- Sits between a drone's tail and its pusher propeller: centres the hub, stops it turning and backs the spinner.
- Datum: the end of the tail tube, 50 mm across; distances run aft.
- Adapter: 8 mm stem, with an 18 mm shoulder facing aft at 10 mm. A nut clamps the whole stack on it.
- Hub yoke: a bar 15 mm wide whose front face lies at 13 mm. A stop plate, 14.7 mm wide and 1 mm thick, lies ahead of it.
- Spinner: 43 mm across, starts at 14 mm.
- Cooling air, about 3 l/s, must escape between the tail and this part.
- Loads: 1.2 N m peak at 8,000 rpm.
- Rain, dust, -30 to 40 °C. 200 are needed each year.

The part spins at 8,000 rpm, so I turn it from 6061-T6 for balance, then mill one slot across it. Anodising stands rain and dust.

It is a dished disc, 46 mm across at the front and 43 mm at the rear, where it meets the spinner. The disc is 4 mm thick. Only a rim about 3 mm wide runs on forward to 5 mm, which saves metal. The gap to the tail is then 5 mm all round, about 720 mm², and 3 l/s leaves through it at some 4 m/s.

The slot is 15.1 mm wide and 2 mm deep. The stop plate fills the first millimetre, and the yoke enters the second, which keys it with 0.05 mm of play on each side. 2 mm of metal is left under the slot where the nut clamps. The 8.1 mm bore centres the plate on the stem.

CAD program (CadQuery, mm):

```python
"""Backplate. Seats on the adapter's shoulder; its slot keys the yoke."""

import cadquery as cq

ADAPTER_Z = (1, 10, 33)
PROP_BORE = 8
BACKPLATE_Z = (5, 12, 14)
BACKPLATE_D = (46, 43)
YOKE_W = 15

front, floor, rear = BACKPLATE_Z
wide, narrow = (d / 2 for d in BACKPLATE_D)
seat, r = ADAPTER_Z[1], PROP_BORE / 2 + 0.05

slot = cq.Workplane("XY", origin=(0, 0, floor)).box(
    2 * wide, YOKE_W + 2 * 0.05, rear - floor, centered=(True, True, False)
)

plate = (
    cq.Workplane("XZ")
    .polyline([(wide - 3, front), (wide, front), (narrow, rear), (r, rear), (r, seat), (wide - 3.5, seat)])
    .close()
    .revolve(360, (0, 0, 0), (0, 1, 0))
    .cut(slot)
)

result = plate
```
